- Decorative strip across the front of a traditional vanity, at waist height between doors and upper fronts. 1,000 a year.
- It lies on the flat face of a rail 20 mm high. Doors and drawer fronts start 3 mm below and above the rail and must pass freely.
- Corner posts stand 8 mm proud of the rail, with inner faces 1400 mm apart. The same moulding returns along those faces and meets this strip in a 90 degree inside corner at each end.
- The stone top above overhangs the rail's face by 18 mm; the strip should stay behind that edge.
- No load beyond knocks and wiping. Water runs down the front, so no ledge should hold it.

With doors and fronts opening just above and below, the moulding can be no higher than its rail, so it is 20 mm high. It stands out 11 mm, 7 mm behind the stone's edge. The section is a half-round bead of 6 mm radius between two quarter rounds of 4 mm, which gives a clear shadow. As drawn it misses the need to shed water: the top has a 1 mm flat against the rail, and the bead starts level where it meets the upper quarter round, so water can sit on both. Both quarter rounds must give way to straight slopes that run from the edges of the back and touch the bead as tangents. The upper slope then falls 31 degrees toward the front, and the strip stays 20 mm high and 11 mm deep. The returns on the posts need the same new section, to match at the mitres.

I run it in pine as one length of profile, which machines cleanly and takes paint. The back is 1400 mm long, to touch both posts. Each end is cut at 45 degrees as an inside mitre, so the nose is 1378 mm long and the profile turns the corner without a coped joint to fit by hand. The flat back is glued to the rail over its whole length and needs no nails to fill before painting.

The model, in CadQuery:

```python
"""Front moulding."""

import math

import cadquery as cq

WIDTH = 1524
OVERHANG = 10
CASE_X = WIDTH / 2 - OVERHANG
POST = 52
RAIL_X = CASE_X - POST
RAIL = 20
MOULD_OUT, MOULD_BEAD, MOULD_ROUND = 11, 6, 4  # waist moulding: a bead between two quarter rounds


def moulding_section():
    """The waist moulding: its back on y = 0, its nose toward -y."""
    step = MOULD_BEAD - MOULD_OUT
    mid = MOULD_ROUND * math.sqrt(0.5)
    return (
        cq.Workplane("YZ")
        .moveTo(0, -RAIL / 2)
        .lineTo(0, RAIL / 2)
        .lineTo(step + MOULD_ROUND, RAIL / 2)
        .threePointArc((step + MOULD_ROUND - mid, MOULD_BEAD + mid), (step, MOULD_BEAD))
        .threePointArc((-MOULD_OUT, 0), (step, -MOULD_BEAD))
        .threePointArc((step + MOULD_ROUND - mid, -MOULD_BEAD - mid), (step + MOULD_ROUND, -RAIL / 2))
        .close()
    )


length = 2 * RAIL_X
start = -MOULD_OUT
end = -MOULD_OUT

mitres = (
    cq.Workplane("XY")
    .polyline([
        (length / 2, 0),
        (-length / 2, 0),
        (-length / 2 - 2 * start, -2 * MOULD_OUT),
        (length / 2 + 2 * end, -2 * MOULD_OUT),
    ])
    .close()
    .extrude(RAIL, both=True)
)

strip = moulding_section().extrude(length / 2 + 2 * MOULD_OUT, both=True).intersect(mitres)

result = strip
```
